When the robot drives, its raised gripper must not swing. Two steel pins hang from the cavity's roof for this, and the gripper needs a socket under each. Please design it.

Heights are from the top of the gripper's 3 mm aluminium tray, on the pin's axis. With the gripper up, the roof is at 77 mm. The pin is 18 mm in diameter for its first 16 mm below the roof, then tapers over 24 mm to a 5 mm tip.

The gripper arrives up to 5 mm off centre, several times a minute, and has to find its own way in. Once home it may move no more than 0.5 mm to either side. Braking pushes sideways with up to 100 N. The tray's underside must stay flat. There is a free circle of 60 mm round the axis. 1,000 a year, no lubrication.

Acetal slides on steel without grease and does not score the pin, so the socket is turned and bored from acetal rod.

It is 71 mm high and stops 6 mm short of the roof. A 3 mm chamfer opens the mouth to 24.6 mm. With the pin's 5 mm tip that catches an error of almost 10 mm, twice what is asked. The bore is 18.6 mm, which gives 0.3 mm a side round the pin's straight part. About 7 mm of that part is inside when the gripper is home. Below 22 mm the bore narrows to 16 mm, still wide enough for the taper.

The outside is 36 mm. With 100 N acting about 65 mm up, the foot sees only 1.5 MPa. Three blind M4 threads on a 26 mm circle, 15 mm deep, take countersunk screws from below, so the tray's underside stays flat. About 3 mm of wall remains on both sides of each thread.

The model, in FreeCAD:

```python
"""Home socket. Rises onto a pin under the deck, so that the gripper cannot swing while the robot drives"""

import math
import FreeCAD as App
import Part
from FreeCAD import Vector

LEAD_IN = 3  # chamfer at the mouth, where the pin enters
GUIDE_PIN_D = 18
HOME_SOCKET_D, HOME_SOCKET_H, HOME_SOCKET_PCD, HOME_BORE_L, HOME_PLAY = 36, 71, 26, 22, 0.3
PITCH = {3: 0.5, 4: 0.7, 5: 0.8, 6: 1, 8: 1.25, 16: 2}


def bolt_circle(pcd, count, start=0, at=(0, 0), z=0):
    turns = [math.radians(start + 360 * k / count) for k in range(count)]
    return [Vector(at[0] + pcd / 2 * math.cos(a), at[1] + pcd / 2 * math.sin(a), z) for a in turns]


def tap_drill(size, depth):
    """Diameter and depth of the hole that a blind thread is cut in."""
    return round(size - PITCH[size], 1), depth + 3 * PITCH[size]


def hole_shape(size, depth):
    core, deep = tap_drill(size, depth)
    thread = Part.makeCylinder(size / 2, depth)
    return thread.fuse(Part.makeCylinder(core / 2, deep)).removeSplitter()


HOME_BORE, HOME_CORE_D = GUIDE_PIN_D + 2 * HOME_PLAY, 16

socket = Part.makeCylinder(HOME_SOCKET_D / 2, HOME_SOCKET_H)
rims = [e for e in socket.Edges if isinstance(e.Curve, Part.Circle)]
socket = socket.makeChamfer(0.5, rims)

socket = socket.cut(Part.makeCylinder(HOME_CORE_D / 2, HOME_SOCKET_H))
socket = socket.cut(Part.makeCylinder(HOME_BORE / 2, HOME_BORE_L, Vector(0, 0, HOME_SOCKET_H - HOME_BORE_L)))
mouth = [
    e for e in socket.Edges
    if isinstance(e.Curve, Part.Circle)
    and abs(e.Curve.Radius - HOME_BORE / 2) < 1e-4
    and abs(e.Curve.Center.z - HOME_SOCKET_H) < 1e-4
]
socket = socket.makeChamfer(LEAD_IN, mouth)

hole = hole_shape(4, 15)
for point in bolt_circle(HOME_SOCKET_PCD, 3):
    socket = socket.cut(hole.translated(point))

result = socket
Part.show(result)
```
